Under the crate of a field robot, two upright steel arms reach forward. This part joins them and holds the camera that follows a strip on the ground.

- Datum: midway between the arms, on the camera's top face; y forward.
- Arms: inner faces at x ±120.5. Beside the camera they run from z -11 to 54, and their lower edge steps up at y 30.
- Camera at x 0, a lamp at x -70 and another at x 70, all with top faces at z 0. Each has two M3 threads, 6 deep, 16 to either side of its middle. Together they weigh 80 g.
- Crate tray: its underside is at z 54 above the camera and rises forward by 9°.
- The arms carry a crate with 10 kg and must stay parallel.
- Mud and dripping water; 40 a year.

The camera and lamps weigh next to nothing; what sizes this part is keeping two long arms parallel. A flat strip, 44 × 2, would do for the camera, but its second moment is only 29 mm⁴. Turning up a 45 mm flange along its front edge raises that to about 35,000 mm⁴, for one bend.

It is laser-cut from 2 mm mild steel, folded, welded between the arms and powder-coated with them. Steel welds straight to the steel arms, so no screws can work loose.

- Length is 241, the full distance between the arms, so the part also sets their spacing for welding.
- The flat reaches 22 to either side of the camera line and stops short of the arms' step at 30.
- The flange ends at z 45, below the tray.
- Six plain 3.4 holes in one row take the camera and both lamps from above.

The part in CadQuery (millimetres):

```python
"""Camera bridge. The brief's datum lies at y 960, z 142 here; the axes point the same way."""

import cadquery as cq

CLEAR = {2: 2.4, 2.5: 2.9, 3: 3.4, 4: 4.5, 5: 5.5, 6: 6.6, 8: 9}
PLAY = 0.5  # between each arm and the side of the robot's body, which is 240 wide
half_w = 120
arm_in = half_w + PLAY
bridge_z, bridge_y, bridge_t = 142, 960, 2
line_lamp_x, bridge_screw = 70, 16


def bridge_screws():
    return [(x + side * bridge_screw, bridge_y) for x in (-line_lamp_x, 0, line_lamp_x) for side in (-1, 1)]


front, back, top = bridge_y - 22, bridge_y + 22, bridge_z + 45

bridge = (
    cq.Workplane("YZ")
    .polyline([
        (front, bridge_z),
        (back, bridge_z),
        (back, top),
        (back - bridge_t, top),
        (back - bridge_t, bridge_z + bridge_t),
        (front, bridge_z + bridge_t),
    ])
    .close()
    .extrude(arm_in, both=True)
)

# The fold: inner radius bridge_t, outer radius one thickness more
bridge = (
    bridge
    .edges(cq.selectors.NearestToPointSelector((0, back - bridge_t, bridge_z + bridge_t)))
    .fillet(bridge_t)
)
bridge = (
    bridge
    .edges(cq.selectors.NearestToPointSelector((0, back, bridge_z)))
    .fillet(2 * bridge_t)
)

screw_holes = (
    cq.Workplane("XY", origin=(0, 0, bridge_z))
    .pushPoints(bridge_screws())
    .circle(CLEAR[3] / 2)
    .extrude(bridge_t)
)

result = bridge.cut(screw_holes)
```
